- Pushes up one side of a lift mast, as the plunger of a single-acting cylinder.
- Thrust 17 kN, with the oil at 14 MPa or less; the relief valve opens at 18 MPa. Stroke 1,500 mm. Barrel bore 50 mm.
- Standard rod seals fit 32, 36, 40 or 45 mm.
- Foot: a loose piston with a 22 mm pilot, 8 mm long, drawn up by an M12 screw. At the end of the stroke it stops the full relief thrust.
- Head: butts under a bracket, held by an M12 screw from above. Piston and bracket faces are 1,550 mm apart.
- It slides through a seal and an iron guide, indoors, with dust. 300 a year.

17 kN at 14 MPa needs 1,214 mm², or 39.3 mm of diameter, so the next seal size, 40 mm, settles it. Fully out, about 1,500 mm stands free. As a pinned strut it buckles at 115 kN, five times the 22.6 kN that the relief valve allows.

I cut it from ground C45 bar and have it hard chromed, so the long sliding surface needs no turning. The head goes through the seals, and a 45° chamfer is too steep for that: its edge can nick a lip. The head's chamfer is therefore 4 mm long at 20° to the axis, which brings the end down to 37.1 mm. Its edge is rounded to 2 mm, and both are polished after chroming. The foot meets no seal, and has a plain 1.5 mm chamfer at 45°.

A thread alone wouldn't centre the piston. The foot therefore has a reamed 22 mm seat, 11 mm deep, so that the 8 mm pilot can't bottom. Below it, past the drill's point, about 23 mm of full M12 thread remains. At the end of the stroke its screw carries up to 22.6 kN, about 270 MPa. The head has an M12 thread 26 mm deep.

The part in CadQuery (millimetres):

```python
"""Piston rod."""

import math

import cadquery as cq

UP = 1
DOWN = -1
PITCH = {3: 0.5, 4: 0.7, 5: 0.8, 6: 1, 8: 1.25, 10: 1.5, 12: 1.75, 14: 2, 16: 2, 20: 2.5, 24: 3}
LEG_H = 60
LEG_TOP = 105
LEG_BOTTOM = LEG_TOP - LEG_H
KEEL_T = 15
KEEL_TOP = LEG_BOTTOM + KEEL_T
LIFT_POSE = 15
ROD_D = 40
BASE_H = 44
BASE_SPIGOT = 8
PISTON_H = 25
PILOT_D = 22
PILOT_DEEP = 11
PILOT_LEAD = 0.5
BARREL_Z = KEEL_TOP + BASE_H
PISTON_Z = BARREL_Z + BASE_SPIGOT + LIFT_POSE
ROD_TOP, ROD_LEAD = 1702, 1.5
HEAD_LEAD, HEAD_LEAD_L, HEAD_EDGE_R = 1.46, 4, 2  # 20 degrees to the axis


def drill(d, depth, way, z):
    return cq.Workplane("XY", origin=(0, 0, z)).circle(d / 2).extrude(way * depth)


def tap(d, depth, way, z):
    """A blind thread, with the core hole that the tap needs beyond it."""
    pitch = PITCH[d]
    return drill(d, depth, way, z).union(drill(round(d - pitch, 1), depth + 2 * pitch, way, z))


length = ROD_TOP - PISTON_Z - PISTON_H

# the head goes through the seals: its lead-in and the rounded edge are polished after chroming
r = ROD_D / 2
edge_z = length - HEAD_LEAD_L
slope = math.atan2(HEAD_LEAD, HEAD_LEAD_L)
t = HEAD_EDGE_R * math.tan(slope / 2)
rod = (
    cq.Workplane("XZ")
    .moveTo(0, 0)
    .lineTo(r - ROD_LEAD, 0)
    .lineTo(r, ROD_LEAD)
    .lineTo(r, edge_z - t)
    .tangentArcPoint((r - t * math.sin(slope), edge_z + t * math.cos(slope)), relative=False)
    .lineTo(r - HEAD_LEAD, length)
    .lineTo(0, length)
    .close()
    .revolve(360, (0, 0, 0), (0, 1, 0))
)

# the piston's seat, with its lead-in and the drill's point
seat = PILOT_D / 2
pilot = (
    cq.Workplane("XZ")
    .polyline([(0, 0), (seat + PILOT_LEAD, 0), (seat, PILOT_LEAD), (seat, PILOT_DEEP), (0, PILOT_DEEP + 0.6 * seat)])
    .close()
    .revolve(360, (0, 0, 0), (0, 1, 0))
)

result = (
    rod.cut(pilot)
    .cut(tap(12, 26, UP, PILOT_DEEP))
    .cut(tap(12, 26, DOWN, length))
)
```
